Stray jets of glass bead and water would wear through the steel rear wall of a blast cabinet. Cover the wall's inner face from the work floor up to the level of the roof ribs.

Positions in mm; x from the chamber's middle toward the door, z from the floor's top.
- The left wall's lining ends the space at x −741, a corner post at x 707. The ribs' underside is at z 1,029.
- A pump recess stands out of the wall from x 24.5 to 455.5, up to z 647. The wall below it is shielded.
- A vent baffle covers x −735 to −485 from z 787 upward.
- A water socket 24 across stands at x −45, z 92.
- Steel strips will clamp the foot on M6 studs at z 29, x −712, −537, −362, −187, −12, 490.5 and 665.5.
- Post, recess, baffle and socket are welded to the wall, and the cover must not ride up on the welds.
- Slurry reaches 40 °C. 40 covers a year.

Bead cuts hard surfaces but bounces off a soft one, so the cover is natural rubber, 6 mm thick. It is cut from sheet and bonded to the wall. One piece, 1,446 x 1,020 mm, leaves no joint for the jet to lift.

It starts 4 mm above the floor, so the floor panels can be lifted out, and ends 5 mm below the ribs' level. On the left it butts against the next lining.

Where steel is welded to the wall, the rubber stops short: 2 mm from the post and from the recess's sides, just under 1 mm from its top, 5 mm from the baffle, and 4 mm all round the socket, in a 32 mm hole. Laid over a weld bead it would stand off the wall and peel, so the weld along the recess's top has to be dressed flush.

The notch for the recess is open at the bottom, since the wall there is shielded. That leaves two separate feet, and the strips hold both if the bond lets go. Seven 6.6 mm holes pass the studs.

The model, in OpenSCAD:

```openscad
// Rear lining, seen from inside the chamber, its bonded face on z = 0.
// x runs from the chamber's middle toward the door, y up from the ground; the work floor's top, the brief's z = 0, is at y = 918.

$fn = 96;

CLEAR_M6 = 6.6;  // hole for screws to ISO 273
WIDTH = 1500;
HALF = WIDTH / 2;
ROOF_Z = 1990;
SHEET = 3;
LINING = 6;
LINING_GAP = 2;
FILL_AT = [-45, 1010];
FILL_SOCKET = [20, 24];
FLOOR_Z = 912;  // underside of the panels
ROOF_RIB = 40;
LINING_Z = [FLOOR_Z + 10, ROOF_Z - ROOF_RIB - 8];  // the walls are lined from the floor to the ribs
STRIP_Z = FLOOR_Z + 35;
STRIP_PITCH = 175;
STRIP_X = [-362, 578];
STRIP_STUDS = [5, 2];
VENT_X = -610;
BAFFLE_W = 250;
BAFFLE_Z = 1705;
HINGE_POST = 40;
PUMP_X = 240;
PUMP_TILT = 45;
WELL = 425;
WELL_Z = 960;

WELL_IN = WELL * cos(PUMP_TILT);
LINING_STUDS = [
    for (i = [0 : len(STRIP_X) - 1], k = [0 : STRIP_STUDS[i] - 1])
        [STRIP_X[i] + (k - (STRIP_STUDS[i] - 1) / 2) * STRIP_PITCH, STRIP_Z]
];

foot = LINING_Z[0];
top = LINING_Z[1];
lap = SHEET + LINING_GAP;
eps = 1;

// A rectangle between two corners.
module rect(x0, x1, y0, y1) {
    translate([x0, y0]) square([x1 - x0, y1 - y0]);
}

// A round hole at each place.
module bore(d, at) {
    for (p = at) translate(p) circle(d = d);
}

linear_extrude(LINING)
    difference() {
        rect(SHEET + LINING - HALF, HALF - HINGE_POST - lap, foot, top);
        rect(PUMP_X - WELL / 2 - lap, PUMP_X + WELL / 2 + lap, FLOOR_Z, WELL_Z + 2 * WELL_IN + lap);
        rect(-HALF, VENT_X + BAFFLE_W / 2 + lap, BAFFLE_Z - lap, top + eps);
        bore(FILL_SOCKET[1] + 4 * LINING_GAP, [FILL_AT]);
        bore(CLEAR_M6, LINING_STUDS);
    }
```
